A technician pulls a drive tray in and out of its bay with this handle, which is also most of the tray's front. Datum: x rearward from the front, y left, z up; mm.
- Pin: 2.2, upright at x 7.7, y 34, between plates at z 2 and 13.5. A spring coil, 3.6 high, sits round it at mid-height.
- Bay, tray seated: left wall at y 38.75, face at x 3.8, cutout's front edge at x 8.3. Draw the tray in by 4 or more, push it out by 4 or more, against 40 N.
- Opens 60 degrees; a wall at x 12.3 stops it when shut. From y 31 on this wall stands back to x 15, and the shoulder at y 31 stops the lever when open.
- Latch hook: rear face at x 7.54, y −12.45 and beyond, z 4.5 to 7.5; it withdraws 2 toward −y.
- Window in the wall: y −21.6 to −8, z 2.4 to 13.1, for steadying the free end.
- Button beside it, from y −22.7 on, with a 45 degree seam.
- Hand: 20 N at the free end.
- At least 20% of the 76.4 × 15.5 front open to air; UL 94 V-0; 200,000 a year.

Force and draw both come from the toes. With the wall 4.75 from the pin, a 7 radius draws the tray in by √(7² − 4.75²) − 0.6 = 4.5. There are two toes, each on a 3.3 thick knuckle. If one takes the whole load, its root sees about 15 MPa, which suits PC-ABS V0, injection moulded.

The face is 2 thick with 36 vents of 3 square, 316 mm² or 27% of the front. They lie along the mould's pull. Behind the webs between them run two ribs that deepen toward the pin; with 20 N at the free end they keep the stress near 22 MPa. A yoke ties them to the knuckles.

Near the free end a cross web carries the lip, which reaches 1.5 behind the hook and has a ramp to push it aside on closing. The web's tenon enters the window with 0.15 of play above and below, so the shut lever stays level.

The part in FreeCAD (millimetres):

```python
"""Lever."""

import FreeCAD as App
import Part
from FreeCAD import Vector
from math import cos, radians, sin, sqrt, tan

WIDTH = 76.4
HEIGHT = 15.5
SIDE, MID = WIDTH / 2, HEIGHT / 2
EDGE, PLAY = 0.4, 0.2
DRAFT = 0.6
VENT_DRAFT = 1
PLATE_T = 2
FACE_X = 12.3
SLANT_Y = -22.7
PIVOT = (7.7, 34)
STOP_Y = 31
LATCH_WINDOW = (-21.6, -8, 2.4, HEIGHT - 2.4)  # y0, y1, z0, z1
FRONT_T, FRONT_H, FLANGE_T, FLANGE_X, WING_Y, SEAM, HEEL = 2, 15.2, 1.3, 3.1, -2, 0.8, 1.5
FRONT_LOW, FRONT_TOP = MID - FRONT_H / 2, MID + FRONT_H / 2
VENT, VENT_R, VENT_PITCH, VENT_Y, VENT_COLUMNS, VENT_ROWS = 3, 0.5, 3.9, 25.6, 12, 3
LABEL, LABEL_Y, LABEL_DEPTH, DIMPLE_D, DIMPLE_DEPTH = (8, 13.8), 33.4, 0.5, 5, 0.5
OPEN = 60  # degrees
KNUCKLE_Z, KNUCKLE_R, KNUCKLE_T, KNUCKLE_ROOT_Y, TOE_R, TOE_X = PLATE_T + 0.3, 3.2, 3.3, 27.4, 7, 8.3
SPAR_T, SPAR_X, YOKE_Y = 1.15, (10, 6), (27.6, 29.6)  # two ribs behind the vents' webs, tied to the knuckles by a yoke
WEB_Y, WEB_T, WEB_X = VENT_Y - 9.5 * VENT_PITCH, 1.4, 9.2  # the web that joins the wings and carries the lip
TENON_X, TENON_LEAD, TENON_PLAY = (12.8, 14.5), 1.3, 0.15  # its end holds the shut lever level in the latch window
LATCH_Z = 6
LIP_X = 7.6
LIP_H = 5.4
LIP_LAND = 0.6
LIP_RAMP = 3.6
CATCH = 1.5
CLEAR = 0.3
HOOK_Y = WEB_Y - WEB_T / 2 - CLEAR
LIP_Y = HOOK_Y - CATCH
PIN_D = 2.2


def polar(origin, along, angle, across=0):
    """The point so far along, and to the left of, a ray from origin."""
    c, s = cos(radians(angle)), sin(radians(angle))
    return origin[0] + along * c - across * s, origin[1] + along * s + across * c


def polygon(points):
    """The flat face within these corners."""
    corners = [Vector(*p) for p in points]
    return Part.Face(Part.makePolygon(corners + corners[:1]))


def drafted_slab(plane, low, high, x):
    """A slab from low to high, its two faces leaning in toward the rear, from x on."""
    u0, u1 = -FACE_X, 2 * FACE_X
    lean0, lean1 = [(u - x) * tan(radians(DRAFT)) for u in (u0, u1)]
    outline = [(u0, low + lean0), (u1, low + lean1), (u1, high - lean1), (u0, high - lean0)]
    if plane == "XZ":
        return polygon([(u, -WIDTH, v) for u, v in outline]).extrude(Vector(0, 2 * WIDTH, 0))
    return polygon([(u, v, -WIDTH) for u, v in outline]).extrude(Vector(0, 0, 2 * WIDTH))


end_y, blunt = SLANT_Y + SEAM, 0.5
wing_x = FACE_X  # rounded back, its tip meets the wall about 0.6 degrees past shut
toe_back = lambda along: polar(PIVOT, along, OPEN, STOP_Y - PIVOT[1])  # lies on the wall's shoulder when open

lever = polygon([
    (0, end_y + blunt), (blunt, end_y + blunt), (wing_x, end_y + wing_x), (FLANGE_X, WING_Y),
    (FLANGE_X, SIDE - HEEL), (FLANGE_X - HEEL, SIDE), (0, SIDE),
]).extrude(Vector(0, 0, HEIGHT))
lever = lever.makeFillet(1, [e for e in lever.Edges if e.CenterOfMass.x > wing_x - 1e-4])
lever = lever.common(drafted_slab("XZ", FRONT_LOW, FRONT_TOP, 0))
lever = lever.makeChamfer(EDGE, [e for e in lever.Edges if e.CenterOfMass.x < 1e-4])

hollow_h = FRONT_H / 2 - FLANGE_T
hollow_rear_h = hollow_h + FACE_X * tan(radians(DRAFT))
hollow = polygon([
    (FRONT_T, -SIDE - 1, MID - hollow_h),
    (FRONT_T + FACE_X, -SIDE - 1, MID - hollow_rear_h),
    (FRONT_T + FACE_X, -SIDE - 1, MID + hollow_rear_h),
    (FRONT_T, -SIDE - 1, MID + hollow_h),
]).extrude(Vector(0, WIDTH + 2, 0))
lever = lever.cut(hollow)

# A square core with four drafted sides and four conical corners
core = VENT - 2 * VENT_R
vent_rear_r = VENT_R - FRONT_T * tan(radians(VENT_DRAFT))
section = polygon([
    (0, core / 2, core / 2),
    (0, core / 2, core / 2 + VENT_R),
    (FRONT_T, core / 2, core / 2 + vent_rear_r),
    (FRONT_T, core / 2, core / 2),
])
vent_side = section.extrude(Vector(0, -core, 0))
vent_corner = section.revolve(Vector(0, core / 2, core / 2), Vector(-1, 0, 0), 90)
vent = Part.makeBox(FRONT_T, core, core, Vector(0, -core / 2, -core / 2)).multiFuse([
    piece.rotated(Vector(0, 0, 0), Vector(1, 0, 0), angle)
    for angle in (0, 90, 180, 270)
    for piece in (vent_side, vent_corner)
]).removeSplitter()
vents = [
    vent.translated(Vector(0, VENT_Y - column * VENT_PITCH, MID + (row - (VENT_ROWS - 1) / 2) * VENT_PITCH))
    for column in range(VENT_COLUMNS)
    for row in range(VENT_ROWS)
]
lever = lever.cut(vents)

label = Part.makeBox(LABEL_DEPTH, LABEL[0], LABEL[1], Vector(0, LABEL_Y - LABEL[0] / 2, MID - LABEL[1] / 2))
ball = (DIMPLE_D**2 / 4 + DIMPLE_DEPTH**2) / (2 * DIMPLE_DEPTH)
dimple = Part.makeSphere(ball, Vector(LABEL_DEPTH + DIMPLE_DEPTH - ball, LABEL_Y, MID), Vector(1, 0, 0))
lever = lever.cut(label).cut(dimple)

# Two knuckles, each with a toe for the bay's wall
toe_l = sqrt(TOE_R**2 - (STOP_Y - PIVOT[1]) ** 2)
toe = (TOE_X, PIVOT[1] + sqrt(TOE_R**2 - (TOE_X - PIVOT[0]) ** 2))
toe_fillet = 0.6
fillet_centre = (TOE_X - toe_fillet, PIVOT[1] + KNUCKLE_R + toe_fillet)
fillet_start = Vector(TOE_X, PIVOT[1] + KNUCKLE_R + toe_fillet, 0)
fillet_end = Vector(TOE_X - toe_fillet, PIVOT[1] + KNUCKLE_R, 0)
back = Part.makePolygon([
    fillet_end,
    Vector(1, PIVOT[1] + KNUCKLE_R, 0),
    Vector(1, KNUCKLE_ROOT_Y, 0),
    Vector(SPAR_X[0] + PLAY, KNUCKLE_ROOT_Y + PLAY, 0),
    Vector(*toe_back(0)),
    Vector(*toe_back(toe_l)),
])
outline = Part.Wire([
    Part.LineSegment(Vector(*toe), fillet_start).toShape(),
    Part.Arc(fillet_start, Vector(*polar(fillet_centre, toe_fillet, -45)), fillet_end).toShape(),
    *back.Edges,
    Part.Arc(Vector(*toe_back(toe_l)), Vector(*polar(PIVOT, TOE_R, OPEN)), Vector(*toe)).toShape(),
])
knuckle = Part.Face(outline).extrude(Vector(0, 0, HEIGHT))
knuckle = knuckle.cut(Part.makeCylinder((PIN_D + PLAY) / 2, HEIGHT + 2, Vector(PIVOT[0], PIVOT[1], -1)))
for z in (KNUCKLE_Z, HEIGHT - KNUCKLE_Z - KNUCKLE_T):
    lever = lever.fuse(knuckle.common(drafted_slab("XZ", z, z + KNUCKLE_T, FRONT_T)))

# The spars carry the hand's force to the yoke between the knuckles
spar = polygon([
    (FRONT_T, WEB_Y), (SPAR_X[1], WEB_Y), (SPAR_X[0], YOKE_Y[0] + PLAY), (FRONT_T, YOKE_Y[0] + PLAY),
]).extrude(Vector(0, 0, HEIGHT))
for z in (MID - VENT_PITCH / 2, MID + VENT_PITCH / 2):
    lever = lever.fuse(spar.common(drafted_slab("XZ", z - SPAR_T / 2, z + SPAR_T / 2, FRONT_T)))
yoke_h = HEIGHT - 2 * KNUCKLE_Z - KNUCKLE_T
yoke = (
    Part.makeBox(SPAR_X[0] - FRONT_T, SIDE, HEIGHT, Vector(FRONT_T, 0, 0))
    .common(drafted_slab("XY", YOKE_Y[0], YOKE_Y[1], FRONT_T))
    .common(drafted_slab("XZ", MID - yoke_h / 2, MID + yoke_h / 2, FRONT_T))
)
lever = lever.fuse(yoke)

# The web from wing to wing, with its tenon and the lip that the latch hook catches
wing, rise = (FRONT_H - FLANGE_T) / 2, MID - LATCH_WINDOW[2] - TENON_PLAY
half = [(FRONT_T, wing), (WEB_X, wing), (WEB_X, rise), (TENON_X[0], rise), (TENON_X[1], rise - TENON_LEAD)]
web = polygon(
    [(x, WEB_Y - WEB_T, MID - z) for x, z in half] + [(x, WEB_Y - WEB_T, MID + z) for x, z in reversed(half)]
).extrude(Vector(0, 2 * WEB_T, 0))
web = web.common(drafted_slab("XY", WEB_Y - WEB_T / 2, WEB_Y + WEB_T / 2, FRONT_T))
lip_z = LATCH_Z - LIP_H / 2
lip = polygon([
    (LIP_X, WEB_Y, lip_z),
    (LIP_X, LIP_Y, lip_z),
    (LIP_X + LIP_LAND, LIP_Y, lip_z),
    (LIP_X + LIP_LAND + LIP_RAMP, WEB_Y, lip_z),
]).extrude(Vector(0, 0, LIP_H))
lever = lever.fuse(web).fuse(lip)

result = lever.removeSplitter()
Part.show(result)
```
